In a hand-worked toy arm, this piece ties together the feet of two joysticks that stand 260 mm apart, and stows a small setting tool at its middle. Measured from the midpoint and from the pods' lower edge, which is 1 mm above the table, each pod's wall stands at 67.5 mm and has an opening 25.2 mm wide and 6.9 mm high; inside are two screw bosses at 89 and 108 mm, with their faces 6.8 mm up, for 2.6 mm screws from below, and nylon lines cross just above. The tool has a flat hexagonal base, 24.4 mm across flats, with an 11 mm shank under it that is 6.6 mm thick at the top, and a child's push on a stick bends each end with 1.6 N m; we need 60,000 a year.

The piece is a long, light tie with a bending load at both ends, so I mould it in ABS as a shell open underneath, with 2 mm walls.

The pod openings set the ends: tongues 25 mm wide and 6.8 mm high, which pass under the lines. A plain channel that shallow is weak, so two ribs run along each tongue and on past its shoulder. At the screw hole the section modulus is about 66 mm³, and 1,600 N mm gives 24 MPa, which ABS bears. The shoulders stand at 67.4 mm, just clear of the pod walls.

Between the pods height is free, and the body rises to 12.5 mm. In the middle a hexagonal seat stands at 17 mm, so the tool's 11 mm shank ends 6 mm above the lower edge. A tube with a 7.1 mm bore keeps the tool upright.

The model, in CadQuery:

```python
"""Rear beam."""

import math
import cadquery as cq

WALL = 2
DRAFT = 1
CLEAR = 3
SPAN = 260
TIE_END, TIE_SCREWS = 67.4, (22, 41)            # rear beam: its shoulder from the middle, screws from a stick
TIE_HALF, TIE_TOP = 12.5, 6.8                   # its tongues pass under the lines
TOOL_SEAT = 17


def rect(length, width, r=0, grow=0):
    """A rectangle with corner radius r, moved outward by grow."""
    sketch = cq.Sketch().rect(length + 2 * grow, width + 2 * grow)
    return sketch.vertices().fillet(max(r + grow, 0.2)) if r else sketch


def hexagon(flats, r, grow=0):
    """A hexagon with its flats at this distance from the middle and a corner on X."""
    sketch = cq.Sketch().regularPolygon((flats + grow) / math.cos(math.pi / 6), 6, 90)
    return sketch.vertices().fillet(max(r + grow, 0.2))


def stack(lower, upper, z0, z1, x=0, y=0):
    """A solid through two sketches at levels z0 and z1."""
    return (
        cq.Workplane("XY")
        .placeSketch(lower.moved(cq.Location((x, y, z0))), upper.moved(cq.Location((x, y, z1))))
        .loft(ruled=True)
    )


def lean(height, draft=DRAFT):
    return abs(height) * math.tan(math.radians(draft))


def block(x0, x1, y0, y1, z0, z1, draft=DRAFT, r=0, edge=0, grow=0):
    """The outline stands at z0 and narrows toward z1, where its edge is rounded."""
    length, width = x1 - x0, y1 - y0
    solid = stack(
        rect(length, width, r, grow),
        rect(length, width, r, grow - lean(z1 - z0, draft)),
        z0, z1, (x0 + x1) / 2, (y0 + y1) / 2,
    )
    return solid.faces(">Z").edges().fillet(edge) if edge else solid


def pin(d, z0, z1, draft=DRAFT):
    """A round peg, boss or hole of diameter d at z0 that narrows toward z1."""
    r = d / 2 - lean(z1 - z0, draft)
    return (
        cq.Workplane("XZ")
        .polyline([(0, z0), (d / 2, z0), (r, z1), (0, z1)])
        .close()
        .revolve(360, (0, 0), (0, 1))
    )


def both_ends(solid):
    return solid.union(solid.rotate((0, 0, 0), (0, 0, 1), 180))


TIE_TIP = SPAN / 2 - TIE_SCREWS[0] + 5


def rear_beam_form(inset):
    low = -1 if inset else 0
    form = block(-TIE_END + 1, TIE_END - 1, -12, 12, low, 8 - inset, 8, grow=-inset)
    form = form.union(
        block(-TIE_END + 1, TIE_END - 1, -8.5, 8.5, 5 - inset, 12.5 - inset, 12, r=6, edge=3 - inset, grow=-inset)
    )
    form = form.union(both_ends(
        block(58, TIE_TIP, -TIE_HALF, TIE_HALF, low, TIE_TOP - inset, 2, r=3, grow=-inset)
    ))
    form = form.union(both_ends(
        block(20, 58, -14.8, 14.8, low, 6 - inset, 4, edge=2.6 - inset, grow=-inset)       # a dummy pipe along each side
    ))
    for x0, x1 in ((inset / 2 - TIE_END, -55), (-23, 23), (55, TIE_END - inset / 2)):
        form = form.union(block(x0, x1, -15.5, 15.5, low, 9.5 - inset, 6, grow=-inset))
    seat = stack(
        hexagon(14, 3, -inset),
        hexagon(14, 3, -inset - lean(TOOL_SEAT - 6, 5)),
        6 - inset, TOOL_SEAT - inset,
    )
    return form.union(seat)


room, fill = rear_beam_form(WALL), rear_beam_form(WALL / 2)
part = rear_beam_form(0).cut(room)

# two ribs run from each tongue past its shoulder
for y in (-6, 6):
    rib = block(45, TIE_TIP - 1, y - 0.8, y + 0.8, TOOL_SEAT, 0, 0.6)
    part = part.union(both_ends(rib).intersect(fill))

part = part.cut(both_ends(block(24.5, 30.5, -0.6, 0.6, 13, 11.9, 5, r=0.5)))
part = part.cut(both_ends(block(47.7, 48.3, -6.8, 6.8, 9, 13, -2)).cut(rear_beam_form(0.3)))

part = part.union(pin(11, TOOL_SEAT - 1, 7))
part = part.cut(pin(7.1, TOOL_SEAT + 0.1, 6, 0.6))

screws = (
    cq.Workplane("XY")
    .pushPoints([(side * (SPAN / 2 - r), 0) for side in (-1, 1) for r in TIE_SCREWS])
    .circle(CLEAR / 2)
    .extrude(TIE_TOP + 1)
)
result = part.cut(screws)
```
